Design the housing for the rear ball of a light floor robot that drives forward, back and round on a smooth mat. The ball is a 14 mm glass marble, sorted to 0.2 mm; it must turn every way, go in by hand and stay in when the robot is lifted. Taking the floor under the ball as datum, with x rearward, the housing hangs from a post 20 wide, whose underside at z = 24.4 runs from x = -8.3 to -1.4 and has a pilot for an M3 x 10 screw at x = -4.2. In front of that face the post slopes down at 45°, to z = 21.9 at x = -10.8. The ball carries 0.7 N in normal driving and 34 N when a child leans on the robot, and it gets sideways knocks. We make 200 a year in dry indoor use.

A marble that goes in by hand and stays put calls for a snap fit. Four slots, 4.2 mm wide, divide the cup's wall into fingers, whose lips close 0.6 mm under the ball.

I print the cup in PETG with its roof on the bed, so the fingers rise without support. Their layers then lie across the bending, so the strain must stay low. Each finger is about 16 mm long and thickens from 2.2 to 2.9 mm toward a rounded root. Opening by 0.6 mm strains it by 1.5 x 2.9 x 0.6/16.3² = 1 %.

The fingers only retain the ball. It slides on a flat ceiling at z = 14, which takes the weight. A rigid cone round the ceiling, broken only by the slots and the screw's well, stands 0.1 mm off the ball and the fingers 0.2 mm, so a sideways knock meets the cone first.

The screw goes in from below before the ball, through a 6.1 mm well that leaves 4 mm under its head. One screw alone would let the cup turn, so a bevel on its front bears on the post's slope.

The model, in build123d:

```python
"""Caster cup. Origin on the floor under the ball, which runs on the flat top of the guard cone."""

import math
from build123d import *

UP = (Align.CENTER, Align.CENTER, Align.MIN)
PLAY = 0.3  # between a printed face and what it takes
HEAD_D = 5.5
CLEAR = 3.4
HEAD_ROOM = HEAD_D + 2 * PLAY
FIT = 0.1  # a side, where one piece locates another
CUP_SCREW_X = 43.8
BALL_D, CASTER_X = 14, 48
CUP_D, CUP_BOTTOM, CUP_TOP, CUP_ROOF, CUP_EDGE = 21.4, 6.2, 24.4, 4.4, 0.7
CUP_BEVEL, CUP_FLANGE_T = 2.5, 4  # the bevel on its front clocks it on the post
BALL_PLAY, CUP_CATCH, LIP_Z, LIP_W = 0.2, 0.6, 3.4, 1.2  # the lip closes under the ball
FINGER_TIP, FINGER_ROOT, ROOT_R = 2.2, 2.9, 0.8  # flat inside, and thicker toward a rounded root, so that they bend evenly
GUARD_D, GUARD_ROOT_D, GUARD_Z, GUARD_ANGLE = 14.8, 13, 10.2, 30  # a rigid cone that takes knocks off the fingers
SLOT_W = 4.2

ball, outer, roof = BALL_D / 2, CUP_D / 2, CUP_TOP - CUP_ROOF
seat, lip, flat = ball + BALL_PLAY, ball - CUP_CATCH, outer - FINGER_TIP
catch_z, flat_z = ball - math.sqrt(seat ** 2 - lip ** 2), ball + flat - seat
cone = [((ball + FIT) / math.cos(math.radians(GUARD_ANGLE)) - (z - ball) * math.tan(math.radians(GUARD_ANGLE)), z) for z in (BALL_D, GUARD_Z)]
with BuildPart(mode=Mode.PRIVATE) as room:  # between the fingers' flats
    for z, thickness in ((flat_z, FINGER_TIP), (roof, FINGER_ROOT)):
        with BuildSketch(Plane.XY.offset(z)):
            Rectangle(CUP_D - 2 * thickness, CUP_D - 2 * thickness, rotation=45)
    loft(ruled=True)
    fillet(room.edges().group_by(Axis.Z)[-1], ROOT_R)
with BuildPart() as cup:
    with BuildSketch(Plane.XZ):
        with BuildLine():
            Polyline((lip, catch_z), (lip, LIP_Z), (lip + LIP_W, LIP_Z), (outer, CUP_BOTTOM), (outer, CUP_TOP - CUP_EDGE), (outer - CUP_EDGE, CUP_TOP), (0, CUP_TOP), (0, flat_z), (flat, flat_z), (seat, ball))
            RadiusArc((seat, ball), (lip, catch_z), seat)
        make_face()
    revolve(axis=Axis.Z)
    add(room.part, mode=Mode.SUBTRACT)
    with BuildSketch(Plane.XZ):  # the guard
        Polygon((0, roof), (0, BALL_D), *cone, (GUARD_D / 2, GUARD_Z), (GUARD_ROOT_D / 2, roof), align=None)
    revolve(axis=Axis.Z)
    with PolarLocations(outer, 4):  # four springy fingers; the ball shows through the slots
        Box(CUP_D - GUARD_D, SLOT_W, roof, align=UP, mode=Mode.SUBTRACT)
        Box(CUP_D, SLOT_W, BALL_D, align=UP, mode=Mode.SUBTRACT)
    with BuildSketch(Plane.XY.offset(GUARD_Z)):  # room for the screw's head
        with Locations((CUP_SCREW_X - CASTER_X, 0)):
            Circle(HEAD_ROOM / 2)
            Rectangle(HEAD_ROOM / 2, HEAD_ROOM, align=(Align.MAX, Align.CENTER))
    extrude(amount=CUP_TOP - CUP_FLANGE_T - GUARD_Z, mode=Mode.SUBTRACT)
    with Locations((CUP_SCREW_X - CASTER_X, 0, CUP_TOP)):
        Hole(CLEAR / 2, CUP_FLANGE_T)
    with BuildSketch(Plane.XZ):
        with Locations((-outer, CUP_TOP)):
            RegularPolygon(CUP_BEVEL, 4)
    extrude(amount=CUP_D, both=True, mode=Mode.SUBTRACT)

result = cup.part
```
